- Each wheel of a 170 kg field robot needs a brake disc. The same disc must fit front and rear, 80 a year in all.
- The bought hydraulic caliper takes a disc 140 mm in diameter and 3 mm thick.
- The disc lies against the end of a wheel hub 64 mm in diameter. The hub has six M5 threads on a 52 mm circle.
- At the front, a bearing 40 mm in outside diameter sits flush in that hub face and must stay clear of the disc.
- Worst case: an emergency stop with a front wheel at the point of locking, 100 N m at the disc. Top speed is 2.1 m/s, so a stop turns only about 375 J into heat over all four wheels.
- It stands in wet grass and may be parked for weeks with the brakes on.

Heat hardly matters: 375 J would warm even a single disc by only a few degrees. Rust and wear decide, so I choose 420 stainless, which can be hardened. A flat ring needs only laser cutting, hardening and tempering. It is tempered clamped between flat plates, because so thin a ring warps in the quench.

The 41 mm centre hole clears the front bearing. Six 5.3 mm holes take the M5 screws. At 100 N m each screw carries 100 / (6 x 0.026) = 640 N from the torque. The single caliper grips at a radius of about 61 mm, so it also pushes the disc sideways with 100 / 0.061 = 1640 N, or 270 N a screw. The worst screw thus carries 910 N, which presses on the 3 mm plate with about 61 MPa.

Six 18 mm holes on an 84 mm circle take out weight between hub and pad track. They lie between the screws, so each screw faces a solid web. The webs are 24 mm wide and see up to 400 + 270 = 670 N each, under 10 MPa. Eighteen 5 mm holes on a 122 mm circle break the water film under the pads.

The part in CadQuery (millimetres):

```python
"""Brake disc."""

import cadquery as cq

DISC_D = 140
DISC_T = 3
DISC_HOLE = 41
DISC_SCREWS = (52 / 2, 30, 360, 6)  # radius, start angle, sweep, count

result = (
    cq.Workplane("XY")
    .circle(DISC_D / 2)
    .circle(DISC_HOLE / 2)
    .polarArray(*DISC_SCREWS)
    .circle(5.3 / 2)
    .polarArray(84 / 2, 0, 360, 6)
    .circle(18 / 2)
    .polarArray(122 / 2, 0, 360, 18)
    .circle(5 / 2)
    .extrude(DISC_T)
)
```
